Needed: the shroud round a sea scooter's right propeller, 12,000 a year. It also carries the motor and joins wing and handle. Datum: propeller axis, y aft from 1 mm ahead of the shroud's front edge, z up.

- Propeller: 102.4 mm across, blades from y 82 to 98, 3,600 rpm, 90 N forward.
- Motor: hangs from the crown at y 61 by a 14 mm hollow spigot, with fixings 10.5 mm fore and aft.
- Front guard: 109.7 mm across, reaching y 13. Four 0.7 mm barbs at y 9.2, the first 8° below outboard.
- Rear guard: 106.1 mm across, from y 107.2 aft. Three fixings at radius 48, one straight down, bear at y 113.2.
- Wing seats: z 73 at y 42; at y 92, z 68 for 9 mm outboard and z 71 for 9 mm inboard.
- A hollow fairing on the crown, about 31 mm wide inside at y 42 and 26 at y 92, needs centring.
- Handle: clamps a 4 mm plate at axis height, fixing 68.4 mm inboard, y 52.8.

Salt water, and knocks on the ground.

Everything here hangs on one ring, so I mould it whole in ABS, 118 mm long and 116 across. The bore tapers from 107.6 to 105 mm, which is also the core's draft. It leaves the blade tips about 1.5 mm, with some 4 mm of wall around them.

Both ends are bored out 12 mm deep as seats for the guards. The front barbs catch in a groove with a 30° ramp, so the core can be stripped out without a slide. The rear guard is screwed to three bosses on webs. They stand inside the bore, rounded toward the blades and clear behind them.

Three bosses on the crown reach the wing's seats, and two cross ribs centre the fairing. The motor's spigot rises into a 14.2 mm hole, and its two screws seat outside, where a driver reaches them. The handle's plate is an 18 mm wide tongue grown from the flank. A low ridge runs along the outboard side.

The model, in CadQuery:

```python
"""Right duct."""

import math
import cadquery as cq

DRAFT, RIB_DRAFT = 1.0, 0.6
FIT = 0.2  # between mouldings
RIB = 1.6
SMALL_PILOT, SMALL_CLEAR, SMALL_BOSS = 2.3, 3.3, 6.6  # 2.9 tapping screws
LARGE_PILOT = 2.8
LARGE_BOSS = 7.4
SEAT = 2.5  # under a screw's head
DECK_ROWS = [  # x, front edge, rear edge, seam height at y = 0, rise over the seam, depth under it
    (0, -51, 138, 169.5, 11, 23),
    (90, -18.5, 145, 162, 12.5, 22),
    (180, 24, 160.5, 145.5, 13, 18.5),
    (260, 54, 175, 127.5, 9, 17),
]
DECK_NOSE_BLEND = 45  # half the width over which the two wings run into each other
DECK_TILT = 3.3  # nose down
DECK_FULLNESS = (3, 2.6)  # of the section over and under the seam
DECK_TIP_X = (271, 230)  # where the raked tip would meet the front and the rear edge
SEAT_D = 12
THRUSTER_X, TOE_IN = 190, 5
DUCT_R = 58
DUCT_OUTSIDE = [(57.6, 3), (DUCT_R, 14), (57.7, 45), (56.9, 85), (55.8, 118)]
DUCT_FRONT, DUCT_L = 1, 118
MOUTH_R, MOUTH_DEPTH = 55, 12
BORE_R, TAIL_R = (53.8, 52.5), 53.7
RIDGE_Y, RIDGE_R, RIDGE_H = (6, 118), 4, 1.2
CATCH_Y = 6
CATCH_L = 3
CATCH_H = 0.7
CATCH_RAMP = 30  # to the duct's axis
CROWN_SCREWS, CROWN_RIBS, CROWN_RIB_H = [(0, 42), (9, 92), (-9, 92)], [(42, 31), (92, 25.6)], 4.5
TONGUE_W, TONGUE_T, TONGUE_END = 18, 4, 5
TAIL_SCREW_R = 48
TAIL_SCREWS = (30, 150, 270)
TAIL_SEAT_Y, TAIL_BOSS_L, TAIL_WEB = 4.3, 10, 2.2  # from 1 mm behind the duct's end to their heads' seats; the duct's bosses and their webs
STEM_Y = 61
STEM_SPIGOT = (14, 2.5)
STEM_SCREW_Y = 10.5
HANDLE_ROOT = (47, 43, 101.5)
HANDLE_SWEEP = 12.5
TONGUE_SCREW = (81, -2)


def tan(angle):
    return math.tan(math.radians(angle))


def polar(r, angle):
    return r * math.cos(math.radians(angle)), r * math.sin(math.radians(angle))


def blend(rows, at, warp=lambda v: v):
    """The row between the given ones, on one smooth curve through them all."""
    shares = [math.prod((warp(at) - warp(b[0])) / (warp(a[0]) - warp(b[0])) for b in rows if b is not a) for a in rows]
    return [sum(share * row[i] for share, row in zip(shares, rows)) for i in range(1, len(rows[0]))]


def peg(x, y, z, to, d, draft=RIB_DRAFT):
    """An upright boss or hole, d across at z, that widens by the draft on its way to the other height."""
    length = abs(to - z)
    return cq.Workplane(
        obj=cq.Solid.makeCone(
            d / 2, d / 2 + length * tan(draft), length, cq.Vector(x, y, z), cq.Vector(0, 0, math.copysign(1, to - z))
        )
    )


def pad(x, y, z, to, w, l, draft=RIB_DRAFT):
    """An upright block, rib or pocket, w by l at z, that widens by the draft on its way to the other height."""
    more = abs(to - z) * tan(draft)
    return (
        cq.Workplane("XY", origin=(x, y, z))
        .rect(w, l)
        .workplane(offset=to - z)
        .rect(w + 2 * more, l + 2 * more)
        .loft(ruled=True)
    )


def rod(y, to, d, draft):
    """A peg that lies along the y axis."""
    return peg(0, 0, y, to, d, draft).rotate((0, 0, 0), (1, 0, 0), -90)


def deck_row(x):
    return blend(DECK_ROWS, x, lambda v: math.hypot(v, DECK_NOSE_BLEND))


def seam_z(x, y):
    return deck_row(x)[2] + y * tan(DECK_TILT)


def deck_z(x, y, side):
    """Height of the deck's top (side 1) or underside (-1), inboard of the rounded tips."""
    across = 0.5
    for _ in range(8):
        reach = abs(x) / (DECK_TIP_X[0] + (DECK_TIP_X[1] - DECK_TIP_X[0]) * across)
        front, rear = deck_row(reach * DECK_TIP_X[0])[0], deck_row(reach * DECK_TIP_X[1])[1]
        across = (y - front) / (rear - front)
    height = deck_row(reach * sum(DECK_TIP_X) / 2)[3 if side > 0 else 4]
    return seam_z(x, y) + side * height * (4 * across * (1 - across)) ** (1 / DECK_FULLNESS[side < 0])


def seat_z(x, y):
    """Height of a flat screw seat on the deck's underside."""
    return math.floor(min(deck_z(x + u, y + v, -1) for u, v in (polar(SEAT_D / 2, a) for a in range(0, 360, 45))) - 0.2)


def duct_r(y):
    return blend([(b, a) for a, b in DUCT_OUTSIDE[1:]], y)[0]


DUCT_SECTION = cq.Plane(origin=(0, 0, 0), xDir=(1, 0, -1), normal=(1, 0, 1))  # (radius, y), clear of the ridge and the crown


def bore_body():
    """The duct's bore between the two grilles' seats."""
    start, end = DUCT_FRONT + MOUTH_DEPTH, DUCT_FRONT + DUCT_L - MOUTH_DEPTH
    return (
        cq.Workplane(DUCT_SECTION)
        .polyline([(0, start), (BORE_R[0], start), (BORE_R[1], end), (0, end)])
        .close()
        .revolve(360, (0, 0, 0), (0, 1, 0))
    )


THRUSTER = cq.Location((THRUSTER_X, 0, DUCT_R), (0, 0, 1), -TOE_IN)
HANDLE = cq.Location(HANDLE_ROOT, (0, 0, 1), HANDLE_SWEEP)


def point(place, *at):
    return (place * cq.Location(at)).toTuple()[0]


CROWN_SEATS = [(x, y, seat_z(x, y)) for x, y, _ in (point(THRUSTER, u, v, 0) for u, v in CROWN_SCREWS)]
STEM_SEAT_Z = round(duct_r(STEM_Y - STEM_SCREW_Y) + 0.4, 1)
TONGUE_HOLE = point(THRUSTER.inverse * HANDLE, *TONGUE_SCREW, 0)[:2]


def catch_groove():
    """Takes the front grille's barbs. They bear on a ramp that the mould's core can climb."""
    r, top, end = MOUTH_R, CATCH_Y + CATCH_L + 0.3, DUCT_FRONT + MOUTH_DEPTH - 0.2
    return (
        cq.Workplane("XY")
        .polyline([
            (r - 0.3, top - (CATCH_H + 0.3) / tan(CATCH_RAMP)),
            (r + CATCH_H, top),
            (r + CATCH_H - 0.15, top + 0.9),
            (r - 0.3, end),
        ])
        .close()
        .revolve(360, (0, 0, 0), (0, 1, 0))
    )


def tail_places():
    """Of the rear grille's screws; y runs inward from 1 mm behind the duct's end, and x outward."""
    return [cq.Location((0, 0, 0), (0, 1, 0), -angle) * cq.Location((TAIL_SCREW_R, 0, 0)) for angle in TAIL_SCREWS]


TAIL = cq.Location((0, 2 * DUCT_FRONT + DUCT_L, 0), (0, 0, 1), 180)  # the rear grille's place


def make_ridge():
    a, b = ((duct_r(y) + RIDGE_H - RIDGE_R, y) for y in RIDGE_Y)
    middle = sum(RIDGE_Y) / 2
    reach = RIDGE_R - RIDGE_H - 0.4
    return (
        cq.Workplane("XY")
        .moveTo(a[0] + reach, a[1])
        .threePointArc((duct_r(middle) + RIDGE_H, middle), (b[0] + reach, b[1]))
        .lineTo(*b)
        .lineTo(*a)
        .close()
        .revolve(360, (*a, 0), (*b, 0))
        .rotate((*a, 0), (*b, 0), 180)
    )


def make_tail_boss():
    """For a screw of the rear grille, on a web: widest at the grille's shoulder, and rounded toward the blades."""
    face, shoulder = TAIL_SEAT_Y + SEAT, DUCT_FRONT + MOUTH_DEPTH
    end = face + TAIL_BOSS_L

    def flank(width):
        return [(width / 2, face), (width / 2 + (shoulder - face) * tan(DRAFT), shoulder), (width / 2, end)]

    web = (
        cq.Workplane("YZ")
        .polyline([(y, -w) for w, y in flank(TAIL_WEB)] + [(y, w) for w, y in flank(TAIL_WEB)[::-1]])
        .close()
        .extrude(TAIL_R + RIB / 2 - TAIL_SCREW_R)
    )
    return (
        cq.Workplane("XY")
        .polyline([(0, face), *flank(SMALL_BOSS), (0, end)])
        .close()
        .revolve(360, (0, 0, 0), (0, 1, 0))
        .edges(">Y")
        .fillet(RIB)
        .union(web)
        .cut(rod(end - RIB, face - 1, SMALL_PILOT - 0.1, RIB_DRAFT))
    )


def make_left_duct():
    front, rear = DUCT_FRONT, DUCT_FRONT + DUCT_L
    duct = (
        cq.Workplane(DUCT_SECTION)
        .spline(DUCT_OUTSIDE)
        .threePointArc(((DUCT_OUTSIDE[-1][0] + TAIL_R) / 2, rear), (TAIL_R - 0.2, rear - 0.5))
        .lineTo(0, rear - 0.5)
        .lineTo(0, front + 0.8)
        .lineTo(MOUTH_R - 0.2, front + 0.8)
        .threePointArc(((DUCT_OUTSIDE[0][0] + MOUTH_R) / 2, front), DUCT_OUTSIDE[0])
        .close()
        .revolve(360, (0, 0, 0), (0, 1, 0))
        .union(make_ridge())
    )

    # crown: bosses for the deck, ribs that centre the pylon, seats for the motor's screws
    for (u, v), (_, _, z) in zip(CROWN_SCREWS, CROWN_SEATS):
        duct = duct.union(peg(u, v, z - DUCT_R, BORE_R[1] - 3, LARGE_BOSS))
    for v, w in CROWN_RIBS:
        duct = duct.union(pad(0, v, duct_r(v) + CROWN_RIB_H, BORE_R[1] - 3, w, RIB))
    for step in (1, -1):
        duct = duct.union(peg(0, STEM_Y + step * STEM_SCREW_Y, STEM_SEAT_Z, BORE_R[1], SMALL_BOSS))

    # tongue for the handle
    tongue = (
        cq.Workplane("XY", origin=(TONGUE_HOLE[0] - TONGUE_END + DUCT_R / 4, TONGUE_HOLE[1], 0))
        .sketch()
        .rect(DUCT_R / 2, TONGUE_W)
        .vertices()
        .fillet(4)
        .finalize()
        .extrude(TONGUE_T / 2, both=True, taper=DRAFT)
    )
    duct = (
        duct.union(tongue)
        .cut(bore_body())
        .cut(rod(front + MOUTH_DEPTH, 0, 2 * MOUTH_R, DRAFT))
        .cut(rod(rear - MOUTH_DEPTH, rear + 1, 2 * TAIL_R, DRAFT))
        .cut(catch_groove())
    )

    boss = make_tail_boss().val()
    for place in tail_places():
        duct = duct.union(cq.Workplane(obj=boss.moved(TAIL * place)))

    holes = [peg(u, v, duct_r(v) - 0.3, z - DUCT_R + 1, LARGE_PILOT - 0.3) for (u, v), (_, _, z) in zip(CROWN_SCREWS, CROWN_SEATS)]
    holes += [peg(0, STEM_Y + step * STEM_SCREW_Y, BORE_R[1] - 2, DUCT_R + 2, SMALL_CLEAR - 0.1) for step in (1, -1)]
    holes += [peg(0, STEM_Y, BORE_R[1] - 2, DUCT_R + 2, STEM_SPIGOT[0] + FIT)]
    holes += [peg(*TONGUE_HOLE, 0, TONGUE_T, SMALL_CLEAR), peg(*TONGUE_HOLE, 0, -TONGUE_T, SMALL_CLEAR)]
    for hole in holes:
        duct = duct.cut(hole)
    return duct


result = make_left_duct().mirror("YZ")
```
